A robot's upper arm is a 6061 tube, 146 mm across with a 5 mm wall, and this part joins it to the shoulder housing. From the face of the housing's socket, the socket goes 19 mm deep with a 178 mm H7 bore and is 194 mm across outside. It has 24 countersunk M6 x 20 screws evenly round it, the first at 7.5°, 9 mm inside the face, and a keyway for a 4 mm pin at 180°, 4.5 mm inside. The tube starts 115 mm out from the face, on the same axis. A rubber band on the socket reaches 1.4 mm over the joint line. A cable bracket needs an M3 thread in the inner end, 81.5 mm from the axis at 0°. The joint bends under 880 N·m, at peak 1404. The yearly need is 800.

This part must weld to 6061 tube and hold a g6 fit, so it is turned from 6061 on both sides. Its holes are drilled after welding, when distortion is over. The program draws the spigot at 177.974 mm, the middle of g6, which runs from 177.961 to 177.986 mm. At 177.95 mm it would show the fit's mean play in a bore of just 178 mm, but lie 0.011 mm under g6.

The spigot is 18 mm long with a 12 mm wall, which gives each M6 screw two diameters of thread. Tightened to 10 kN each, the screws hold 24 x 10 kN x 0.15 x 0.089 m = 3200 N·m of twist by friction. In bending about 2/π of that counts, 2000 N·m, still over the peak. A pressed pin sets the angle.

Outside, the first 1.5 mm stay at 194 mm for the rubber band. A rim of 199 mm then stops the band, and the body curves down to 146 mm without a sharp step. The curve runs out 7.8 mm before the seam, and this straight neck keeps the weld away from it.

Beyond the seam a 12 mm lip enters the tube with 0.15 mm of radial play. It centres the tube and backs the weld. The bore stays open for the arm's wiring.

CAD program (FreeCAD, mm):

```python
"""Upper arm root."""

import math
import FreeCAD as App
import Part
from FreeCAD import Vector

LEAD_IN = 0.5
TAP_OVER = 2.5  # pitches past a through hole
THREAD_PITCH = {3: 0.5, 4: 0.7, 5: 0.8, 6: 1, 8: 1.25, 10: 1.5}
TAP_DRILL = {3: 2.5, 4: 3.3, 5: 4.2, 6: 5, 8: 6.8, 10: 8.5}


class BIG:
    r = 97
    bore = 89
    play = 0.013  # on the radius, to the middle of g6
    deep = 18
    wall = 12
    m = 6
    count = 24


KEY_D, KEY_L, KEY_PROUD, KEY_Z = 4, 8, 2, 4.5  # ISO 2338; its axis lies KEY_Z inside the socket
BAND_T = 2.5
SLIDE_RING_T = 1.5
UPPER_R, UPPER_WALL, UPPER_FLARE = 73, 5, 95
WELD_NECK, BACKING_L, BACKING_WALL, BACKING_PLAY = 20, 12, 4, 0.15  # from a flare to its seam; the lip that centres the drawn tube and backs the weld
BRACKET_SEAT = 4.5  # its screw, from the spigot's bore


def section(*corners):
    """Half section through corners (r, z). A third figure chamfers that corner; a negative one rounds it."""
    points = [Vector(corner[0], 0, corner[1]) for corner in corners]
    bends = []
    for i, corner in enumerate(corners):
        p = points[i]
        size = corner[2] if len(corner) == 3 else 0
        back = (points[i - 1] - p).normalize()
        ahead = (points[(i + 1) % len(points)] - p).normalize()
        if size > 0:
            bends.append([p + back * size, p + ahead * size])
        elif size < 0:
            radius = -size
            half_angle = back.getAngle(ahead) / 2
            reach = radius / math.tan(half_angle)
            inward = (back + ahead).normalize()
            middle = p + inward * (radius / math.sin(half_angle) - radius)
            bends.append([p + back * reach, middle, p + ahead * reach])
        else:
            bends.append([p])

    edges = []
    for i, bend in enumerate(bends):
        if len(bend) == 2:
            edges.append(Part.LineSegment(*bend).toShape())
        elif len(bend) == 3:
            edges.append(Part.Arc(*bend).toShape())
        edges.append(Part.LineSegment(bend[-1], bends[(i + 1) % len(bends)][0]).toShape())
    return Part.Face(Part.Wire(edges))


def radial(angle, r, z):
    """A place on a round wall; its z points outward."""
    turn = App.Placement(Vector(0, 0, 0), App.Rotation(Vector(0, 0, 1), angle))
    return turn * App.Placement(Vector(r, 0, z), App.Rotation(Vector(0, 1, 0), 90))


def coupling_screws(c, r):
    """Places of a coupling's screws, from the socket's face, whose z points out of the socket."""
    return [radial(360 * (k + 0.5) / c.count, r, -c.deep / 2) for k in range(c.count)]


def key_seat(c):
    """Where the key pin leaves the spigot, from the socket's face."""
    return radial(180, c.bore, -KEY_Z)


def drill(places, d, depth):
    hole = Part.makeCylinder(d / 2, depth, Vector(0, 0, -depth))
    return [hole.transformed(place.toMatrix()) for place in places]


def tap(places, m, depth):
    """Blind threads, drilled two pitches deeper."""
    return drill(places, m, depth) + drill(places, TAP_DRILL[m], depth + 2 * THREAD_PITCH[m])


def link_end_section(c):
    """z = 0 is its own shoulder."""
    flare = UPPER_FLARE
    rim, seam, lip = c.r + BAND_T, flare + WELD_NECK, UPPER_R - UPPER_WALL - BACKING_PLAY
    mouth, bore = c.bore - c.wall, UPPER_R - UPPER_WALL - BACKING_WALL
    return section((c.bore - c.play, -c.deep, 1), (c.bore - c.play, 0), (c.r, 0), (c.r, SLIDE_RING_T),
                   (rim, SLIDE_RING_T, LEAD_IN), (rim, 10, -30), (UPPER_R, flare, -80),
                   (UPPER_R, seam), (lip, seam), (lip, seam + BACKING_L, 1), (bore, seam + BACKING_L, 1),
                   (bore, flare), (mouth, 0.6 * flare), (mouth, -c.deep, LEAD_IN))


def bracket_seat(c):
    return App.Placement(Vector(c.bore - c.wall + BRACKET_SEAT, 0, -c.deep), App.Rotation(Vector(1, 0, 0), 180))


c = BIG
part = link_end_section(c).revolve(Vector(0, 0, 0), Vector(0, 0, 1), 360)
holes = drill(coupling_screws(c, c.bore), c.m, c.wall + TAP_OVER * THREAD_PITCH[c.m])
holes += drill([key_seat(c)], KEY_D, KEY_L - KEY_PROUD)
holes += tap([bracket_seat(c)], 3, 8)

result = part.cut(holes)
Part.show(result)
```
